Background: a floor robot's left wheel hangs on an arm that swings down. This fixed housing encloses both and carries the pivot. Datum: floor under the robot's centre; x left, y rear, z up, mm.

- Tyre: 66 diameter, x 92.5 to 108.5, axle at y 0, z 33.
- Pivot at y −47.7, z 38: a 24.4 journal at x 89 and a 6 journal at x 127, both entering from below.
- Arm: x 109 to 125.5; its top, z 50 above the axle, needs a stop for 19 N. It drops 21°.
- Its 4 thick lever rises past z 57, x 96 to 119, leaning 10° forward at rest; it ends the drop.
- A 9 N spring runs from it to (117, 14), z 61.
- Switch with two 2 mm holes, 6.5 apart, at (99.5, −36); it is 5.8 high, and a rib of the ceiling ends above it at z 62.9.
- Chassis: floor z 14, rising outward at 24° beyond radius 122, with a ledge at z 26.3 beyond radius 137 at the front; posts to z 20 at (101.5, −70.5) and (100, 40.5).
- Lower cover fixes at (81, −63), (72.3, −29.7), (127.6, −55); its seats there reach z 14.1, 14.1 and 27.6.
- Ceiling: z 68.8.
- 60,000 a year, wet grit.

Journals that enter from below call for open notches. Both side walls have one, 24.7 and 6.3 mm wide at the pivot, with flanks that lean 3.5° so that the mould's halves can shut on each other. The lower cover closes them.

The housing is a 2 mm ABS box, stepped in plan round arm and tyre. Its roof is at z 57; only over the tyre does an arch rise, with 1.2 mm of air and a 1.2 mm wall, to z 68.4, which leaves 0.4 mm under the ceiling. A 1.5 mm wall would leave a gap of only 0.1 mm, less than mouldings of this height vary.

A rib hangs from the roof just above the arm's top and takes the 19 N. The lever passes through a slot whose rear edge, at y −42, meets it after 21°, so one opening is also the lower stop.

The spring's post is 4.6 mm thick. The pull acts 4.2 mm above the roof: 9 × 4.2 = 38 N mm, about 4 MPa, low enough for ABS under constant load. Two pegs locate the switch; the ceiling's rib, 0.4 mm above it, keeps it on them. For this the roof is sunk by 0.3 mm under the switch. On a plain roof the gap would be 0.1 mm; here too that is less than the mouldings vary, and the rib could press on the switch. The pegs still reach right through it.

The model, in FreeCAD:

```python
"""Left wheel housing."""

import math
import FreeCAD as App
import Part
from FreeCAD import Vector

SIDES = (1, -1)  # left, right
DRAFT, SHORT_DRAFT = 0.5, 1  # degrees, on deep moulded walls and on short round ones
SHUT_DRAFT = 3.5  # on edges along which the mould's halves shut on each other
WALL = 3
MEDIUM = 2
THIN = 1.5
BELLY = 11
BELLY_R = 123
SLOPE = 0.44
FLOOR = BELLY + WALL
NOSE_R = 138.5
LEDGE_Z = 24.3
LEDGE_TOP = LEDGE_Z + MEDIUM
DECK = 70
SMALL = dict(d=2.2, head=4.2, high=1.8, pilot=1.75, clear=2.4, boss=5)
COVER_PAD = 14.1
FINE = 0.5
COARSE = 0.6
PINION_N = 12
WHEEL_N = 48
CASE_RIM = 12.7
CASE_H = CASE_RIM + THIN
FINE_STEP = FINE * (PINION_N + WHEEL_N) / 2
COARSE_STEP = COARSE * (PINION_N + WHEEL_N) / 2
WHEEL_CAN = dict(d=24.4, length=30.8, boss=6.4, high=1.3, shaft=2, screws=8.5, thread=3, deep=2.5, seat=2)  # the wheel's motor, whose can is the arm's larger journal
CAN_D = WHEEL_CAN["d"]
TYRE_D = 66
AXLE_Z = TYRE_D / 2
ARM_X, ARM_L, ARM_TILT, ARM_DROP = 109.3, 2 * FINE_STEP + COARSE_STEP, 6, 21
PIVOT_Y, PIVOT_Z = -ARM_L * math.cos(math.radians(ARM_TILT)), AXLE_Z + ARM_L * math.sin(math.radians(ARM_TILT))
ARM_TAIL = 17
TRUNNION = 6
FIN_LEAN = 10
FIN_T = 4
WELL_X, WELL_Y, WELL_ROOF = (90.2, 110.2, 126), (-63.2, 19.3, 35), 55  # inner, step and outer edge; front, step and rear
COVER_SCREWS, COVER_EAR, EAR_SEAT = [(81, -63), (72.3, -29.7)], (127.6, -55), 26.1
HOUSING_SCREWS, HOUSING_SEAT = [(101.5, -70.5), (100, 40.5)], 20
ANCHOR_AT = (117, 14)
ANCHOR_D = 4.6
ANCHOR_TOP = 62.5
DROP_SWITCH_AT, SWITCH_H = (99.5, -35.9), 5.8


def sin(degrees):
    return math.sin(math.radians(degrees))


def cos(degrees):
    return math.cos(math.radians(degrees))


def tan(degrees):
    return math.tan(math.radians(degrees))


def rect(x0, x1, y0, y1):
    return [(x0, y0), (x1, y0), (x1, y1), (x0, y1)]


def oblong(at, width, length):
    return rect(at[0] - width / 2, at[0] + width / 2, at[1] - length / 2, at[1] + length / 2)


def pad(corners, z0, z1, draft=DRAFT):
    """A drafted block on a square-cornered outline, listed anticlockwise; a third number rounds that corner.

    The outline lies at z0 and narrows on its way to z1 (a negative draft widens it).
    """
    inset, up = abs(z1 - z0) * tan(draft), Vector(0, 0, z1 - z0)
    spots = [Vector(c[0], c[1], z0) for c in corners]
    feet, heads, walls = [], [], []
    for i, corner in enumerate(corners):
        before = spots[i] - spots[i - 1]
        after = spots[(i + 1) % len(spots)] - spots[i]
        a = Vector(-before.y, before.x, 0).normalize()  # inward normals of the two sides
        b = Vector(-after.y, after.x, 0).normalize()
        if len(corner) > 2:
            turn = math.copysign(1, before.cross(after).z)  # negative in an inside corner
            radius = turn * corner[2]
            centre = spots[i] + (a + b) * radius
            ways = (a, (a + b).normalize(), b)
            foot = [centre - way * radius for way in ways]
            head = [centre + up - way * (radius - inset) for way in ways]
            walls.append(Part.makeLine(foot[0], head[0]).revolve(centre, Vector(0, 0, turn), 90))
        else:
            foot = [spots[i]]
            head = [spots[i] + up + (a + b) * inset]
        feet.append(foot)
        heads.append(head)
    for foot, head, next_foot, next_head in zip(feet, heads, feet[1:] + feet[:1], heads[1:] + heads[:1]):
        walls.append(Part.Face(Part.makePolygon([foot[-1], next_foot[0], next_head[0], head[-1], foot[-1]])))
    caps = []
    for ring in (feet, heads):
        edges = []
        for points, following in zip(ring, ring[1:] + ring[:1]):
            if len(points) > 1:
                edges.append(Part.Arc(*points).toShape())
            edges.append(Part.makeLine(points[-1], following[0]))
        caps.append(Part.Face(Part.Wire(edges)))
    return Part.makeSolid(Part.makeShell(walls + caps))


def discs(diameter, z0, z1, draft, *places):
    """Round pads, of this diameter at z0."""
    ends = [(z0, diameter / 2), (z1, diameter / 2 - abs(z1 - z0) * tan(draft))]
    (low, r_low), (high, r_high) = sorted(ends)
    return [Part.makeCone(r_low, r_high, high - low, Vector(x, y, low)) for x, y in places]


def post(diameter, root, tip, *places):
    """Round bosses or pins with draft, of this diameter at their tips."""
    return discs(diameter, tip, root, -DRAFT if abs(tip - root) > 12 else -SHORT_DRAFT, *places)


def bore(diameter, z0, z1, *places):
    return [Part.makeCylinder(diameter / 2, z1 - z0, Vector(x, y, z0)) for x, y in places]


def pilot(screw, mouth, end, *places):
    """Cored holes for thread-forming screws."""
    return discs(screw["pilot"], mouth, end, DRAFT, *places)


def join(body, *features):
    return body.fuse(list(features)).removeSplitter()


def cut(body, *features):
    return body.cut(list(features)).removeSplitter()


def cone_z(radius, inset=0):
    return BELLY + inset * math.hypot(1, SLOPE) + (radius - BELLY_R) * SLOPE


FIN_X = (-12.8, -1.3, 4.4)


def housing_body(grow):
    """The room inside the wheel housing; grown, its outside."""
    (inner, step, outer), (front, middle, rear) = WELL_X, WELL_Y
    corner = 1.5 + grow
    plan = [(inner - grow, front - grow, corner), (outer + grow, front - grow, corner), (outer + grow, middle + grow, corner),
            (step + grow, middle + grow, 1.5), (step + grow, rear + grow, corner), (inner - grow, rear + grow, corner)]
    base = FLOOR + 0.05 if grow else FLOOR - 1
    edge = MEDIUM / 2 + grow
    top = WELL_ROOF + grow
    room = pad(plan, base, top)
    room = room.makeFillet(edge, [e for e in room.Edges if abs(e.CenterOfMass.z - top) < 0.001])

    radius = (TYRE_D + 2.4 + 1.2 * grow) / 2  # its wall is 1.2, to stay clear of the ceiling
    foot = WELL_ROOF - 4
    half = math.sqrt(radius ** 2 - (foot - AXLE_Z) ** 2)
    a, b = Vector(80, -half, foot), Vector(80, half, foot)
    bow = Part.Arc(a, Vector(80, 0, AXLE_Z + radius), b).toShape()
    arch = Part.Face(Part.Wire([bow, Part.makeLine(b, a)])).extrude(Vector(40, 0, 0))
    arch = arch.common(pad(rect(inner - grow, step + grow, -50, 50), base, DECK))
    arch = arch.makeFillet(edge, [e for e in arch.Edges if e.CenterOfMass.z > WELL_ROOF])

    return join(room, arch, *discs(5.2 + 2 * grow, base, HOUSING_SEAT + grow, DRAFT, *HOUSING_SCREWS))


def notch(diameter, x0, x1):
    """A round-topped slot that widens downwards."""
    r = diameter / 2
    wide = r + PIVOT_Z * sin(SHUT_DRAFT)
    c, s = cos(SHUT_DRAFT), sin(SHUT_DRAFT)
    a = Vector(x0, PIVOT_Y - wide * c, wide * s)
    b = Vector(x0, PIVOT_Y - r * c, PIVOT_Z + r * s)
    top = Vector(x0, PIVOT_Y, PIVOT_Z + r)
    d = Vector(x0, PIVOT_Y + r * c, PIVOT_Z + r * s)
    e = Vector(x0, PIVOT_Y + wide * c, wide * s)
    wire = Part.Wire([Part.makeLine(a, b), Part.Arc(b, top, d).toShape(), Part.makeLine(d, e), Part.makeLine(e, a)])
    return Part.Face(wire).extrude(Vector(x1 - x0, 0, 0))


def saddles():
    """Notches in both side walls that the arm's journals go up into."""
    return [notch(CAN_D + 0.3, WELL_X[0] - 4.5, WELL_X[0] + 1), notch(TRUNNION + 0.3, WELL_X[2] - 1, WELL_X[2] + 4.5)]


FIN_STOP = PIVOT_Y + (WELL_ROOF + MEDIUM - PIVOT_Z) * math.tan(math.radians(ARM_DROP - FIN_LEAN)) + FIN_T / 2 / cos(ARM_DROP - FIN_LEAN)
SWITCH_PEGS = 6.5
SWITCH_SINK = 0.3  # the roof is sunk under the switch, to keep it clear of the ceiling's rib


def make_wheel_housing():
    roof, (first, second) = WELL_ROOF + MEDIUM, COVER_SCREWS
    housing = join(housing_body(MEDIUM),
                   *post(4.8, EAR_SEAT + 1.6, EAR_SEAT + 9, COVER_EAR),
                   *post(SMALL["boss"] - 0.4, COVER_PAD + 0.1, COVER_PAD + 7, *COVER_SCREWS),
                   pad(rect(first[0], WELL_X[0] - 0.5, first[1] - 2, first[1] + 2.3), COVER_PAD + 0.1, COVER_PAD + 2.6, 0),
                   pad(rect(second[0], WELL_X[0] - 0.5, second[1] - 2.3, second[1] + 2.3), COVER_PAD + 0.1, COVER_PAD + 2.6, 0),
                   pad(oblong((HOUSING_SCREWS[0][0], WELL_Y[0] - 2.5), 1.6, 4), FLOOR + 0.05, HOUSING_SEAT + 1))
    housing = cut(housing, pad(rect(DROP_SWITCH_AT[0] - 6.6, DROP_SWITCH_AT[0] + 6.6, DROP_SWITCH_AT[1] - 5.2, DROP_SWITCH_AT[1] + 1.7),
                               roof - SWITCH_SINK, roof + 1, -DRAFT))  # seat of the switch, 12.8 x 6.5, with 0.2 all round
    pegs = [(DROP_SWITCH_AT[0] + s * SWITCH_PEGS / 2, DROP_SWITCH_AT[1]) for s in SIDES]
    housing = join(housing,
                   *post(6, WELL_ROOF, roof + 1, ANCHOR_AT),
                   *post(ANCHOR_D, roof, ANCHOR_TOP, ANCHOR_AT),
                   *discs(1.95, WELL_ROOF + 1, roof - SWITCH_SINK + SWITCH_H, DRAFT, *pegs))
    housing = cut(housing, housing_body(0), *saddles())
    ear = post(4.6, roof - 1, EAR_SEAT + 1.6, COVER_EAR)[0]
    housing = join(housing, ear.common(pad(rect(WELL_X[2] - 2, WELL_X[2] + 0.3, -70, 0), 0, roof, 0)))
    housing = join(housing, pad(rect(ARM_X + CASE_RIM - 0.2, ARM_X + CASE_H, 0, 6), AXLE_Z + ARM_TAIL + 0.03, roof - 1, -DRAFT))  # the arm's upper stop
    housing = cut(housing, *housing_seat())
    return cut(housing,
               pad(rect(ARM_X + FIN_X[0] - 0.6, ARM_X + FIN_X[2] + 6.1, PIVOT_Y - 7, FIN_STOP), WELL_ROOF - 1, roof + 1, 0),
               *pilot(SMALL, ANCHOR_TOP, WELL_ROOF + 0.5, ANCHOR_AT),
               *pilot(SMALL, COVER_PAD, COVER_PAD + 6, *COVER_SCREWS),
               *pilot(SMALL, EAR_SEAT + 1.5, EAR_SEAT + 7.5, COVER_EAR),
               *bore(SMALL["clear"], HOUSING_SEAT - 1, HOUSING_SEAT + 3, *HOUSING_SCREWS))


def housing_seat():
    """What the rising floor, its ledge and the cover's ear take off the housing's rim."""
    inset, radius = WALL + 0.1, NOSE_R - MEDIUM - 0.2
    profile = [(BELLY_R - 10, 0), (BELLY_R - 10, cone_z(BELLY_R - 10, inset)), (radius - 0.3, cone_z(radius - 0.3, inset)),
               (radius + 0.1, LEDGE_TOP + 0.1), (200, LEDGE_TOP + 0.1), (200, 0), (BELLY_R - 10, 0)]
    floor = Part.Face(Part.makePolygon([Vector(0, r, z) for r, z in profile])).revolve(Vector(0, 0, 0), Vector(0, 0, 1), 360)
    return [floor, *discs(7.8, EAR_SEAT + 1.6, 0, -SHUT_DRAFT, COVER_EAR),
            pad(oblong((COVER_EAR[0], COVER_EAR[1] + 3), 6, 5), EAR_SEAT + 1.6, 0, -SHUT_DRAFT)]


result = make_wheel_housing()
Part.show(result)
```
